- Clicks a drone's folding arm into its open and folded positions; four per craft, 240,000 a year.
- Datum: the arm's hinge axis; distances are radial from it.
- Guide: a blind bore pointing at the axis, mouth at 6.5 mm, floor at 19.5. It tapers from 4.20 mm at the mouth to 3.88 at the floor.
- Spring: 3.6 mm outside, 2.7 inside, standing on the floor. At rest its near end is at 13.5 mm and it pushes with 8 N, rising to 10 N when pushed back 0.8.
- Cam on the arm: nylon, 3 mm thick, rim radius 6. Two notches of 120°, their bottoms 4.8 mm from the axis. At rest the notch lies 3° off the bore's line.
- It is greased and must slide freely for the toy's life.

Acetal slides well on nylon and in a moulded bore, and keeps its size in damp, so it suits a piece that has to stay free.

The nose is a ball of 1.4 mm radius. It rides up a notch's flank and over the rim without an edge to dig in. Behind it, 6.5 mm of barrel guides the plunger, 1.6 times its diameter, so the side push at the nose doesn't cock it. The barrel tapers from 4.0 to 3.86 mm to follow the bore, with a little under 0.2 mm of play.

A stub of 2.5 mm, thinning to 2.2, enters the spring and keeps it central. One side of the barrel has a flat, 1.6 mm from the axis. The moulding gate sits there, so its scar stays about 0.4 mm below the round and can't scrape the bore.

The part in CadQuery (millimetres):

```python
"""Plunger. The origin is the centre of its ball nose."""

import math
import cadquery as cq

DRAFT = math.tan(math.radians(0.7))
BALL_R = 1.4
PLUNGER_D, PLUNGER_NOSE, PLUNGER_LENGTH = 4, 0.4, 6.9
PLUNGER_FLAT = 1.6  # from its axis; the gate's scar lies on this flat, clear of the bore


plunger = (
    cq.Workplane("XZ")
    .moveTo(0, BALL_R)
    .threePointArc((BALL_R * math.sqrt(0.5), BALL_R * math.sqrt(0.5)), (BALL_R, 0))
    .lineTo(PLUNGER_D / 2, -PLUNGER_NOSE)
    .lineTo(PLUNGER_D / 2 - 0.07, 0.3 - PLUNGER_LENGTH)
    .lineTo(PLUNGER_D / 2 - 0.2, -PLUNGER_LENGTH)
    .lineTo(1.25, -PLUNGER_LENGTH)
    .lineTo(1.1, -PLUNGER_LENGTH - 1.8)
    .lineTo(0, -PLUNGER_LENGTH - 1.8)
    .close()
    .revolve(360, (0, 0, 0), (0, 1, 0))
)

# The flat drafts both ways from the nose's edge
flat = (
    cq.Workplane("XZ")
    .polyline([
        (PLUNGER_FLAT - PLUNGER_NOSE * DRAFT, 0),
        (PLUNGER_FLAT, -PLUNGER_NOSE),
        (PLUNGER_FLAT - (PLUNGER_LENGTH - PLUNGER_NOSE) * DRAFT, -PLUNGER_LENGTH),
        (PLUNGER_D, -PLUNGER_LENGTH),
        (PLUNGER_D, 0),
    ])
    .close()
    .extrude(PLUNGER_D, both=True)
)

result = plunger.cut(flat)
```
